- Carries the magnets that turn a sample rotor inside a vacuum chamber. Six magnets under the closed floor drag it round at 1,400 rpm. 2,000 a year.
- Heights are from the floor's upper face, on one vertical axis.
- Driving magnets: on a 28 mm radius, alternate poles, faces 5.5 mm below the floor's upper face.
- Magnets to hold: six PTFE-cased discs, 16 x 7 mm, 9 g each.
- Fixed pivot: flange 24 mm across and 4 high. It carries a 12 x 24 x 5 shaft seal from 6, a 608 bearing (22 x 7) from 13 and a 626 (19 x 6) from 25.
- Spindle: shank 14.04 mm across, from 31.5 to 39, under an 18 mm shoulder.
- Room: radius 50 up to 25, then 31 up to 40.
- Estimated, to be tested: 33 N magnetic pull downward, 0.5 N m slip torque.
- 20 mbar, 60 °C, water and ethanol vapour. Lifted off by hand for cleaning.

The magnets need a small gap to the floor, and the rotor needs a true axis, so one turned part holds both. Aluminium 6061-T6 lets the field through; the pockets are milled afterwards.

- The disc is 76 mm across and 8 thick, and runs 2 mm above the floor.
- The pockets open upward over a 1 mm skin. The pull, 33/6 = 5.5 N each, seats the magnets on it. At 15.8 mm the pockets grip the 16 mm casings.
- Each magnet pulls outward with 0.009 x 146.6² x 0.028 = 5.4 N, against a wall of 2.1 mm at its thinnest.
- The bore narrows upward: 27, 24, 22, 19 and 14 mm. All seats can therefore be bored from below in one chucking, which keeps seal, bearings and spindle in line. The shoulder over the 608 passes the downward pull to its outer ring.
- The 27 mm mouth clears the pivot's flange by 1.5 mm all round.
- The 30 mm boss leaves 4 mm round the 608.

The model, in build123d:

```python
"""Magnet hub. A bell, shut by the spindle above and a lip seal below. The magnets pull it onto the pivot, and a hand lifts it off for cleaning or exchange.
z = 0 is the disc's underside, 2 mm above the floor's upper face; the heights of bearings and seal below count that face as 110."""

from build123d import *

floor_z = 110
disc_r, disc_t, air_gap, magnet_r, magnet_skin, poles = 38, 8, 2, 28, 1, 6  # north and south in turn
hub_z = floor_z + air_gap
bearings, bearing_grip = [(123, 22, 7), (135, 19, 6)], 0.02  # height, size and width of a 608 and a 626, N7 in the hub and sliding on the g6 pivot
shaft_seal_z, shaft_seal_d, shaft_seal_w, hub_magnet, magnet_grip, spigot_d = 116, 24, 5, (16, 7), 0.2, 14
magnet_hub_shape = [(disc_r, 0), (disc_r, disc_t), (15, disc_t), (15, 37)]
seat_steps = [(27, shaft_seal_z - 1), (shaft_seal_d, shaft_seal_z + shaft_seal_w), *[(d - bearing_grip, z + w) for z, d, w in bearings], (spigot_d, hub_z + magnet_hub_shape[-1][1])]
hub_bore = [(d / 2, z - hub_z) for (_, low), (d, high) in zip([(0, hub_z), *seat_steps], seat_steps) for z in (low, high)]
CUT = Mode.SUBTRACT


def turned(shape):
    """A solid of revolution about z through the (radius, z) points."""
    with BuildPart() as p:
        with BuildSketch(Plane.XZ):
            with BuildLine():
                Polyline((0, shape[0][1]), *shape, (0, shape[-1][1]), close=True)
            make_face()
        revolve()
    return p.part


def rod(at, way, d, length):
    return Solid.make_cylinder(d / 2, length, Plane(at, z_dir=way))


magnets = [Vector(magnet_r, 0).rotate(Axis.Z, 360 * k / poles) for k in range(poles)]

with BuildPart() as p:
    add(turned(magnet_hub_shape))
    add(turned(hub_bore), mode=CUT)
    add([rod(at + (0, 0, magnet_skin), (0, 0, 1), hub_magnet[0] - magnet_grip, disc_t) for at in magnets], mode=CUT)

result = p.part
```
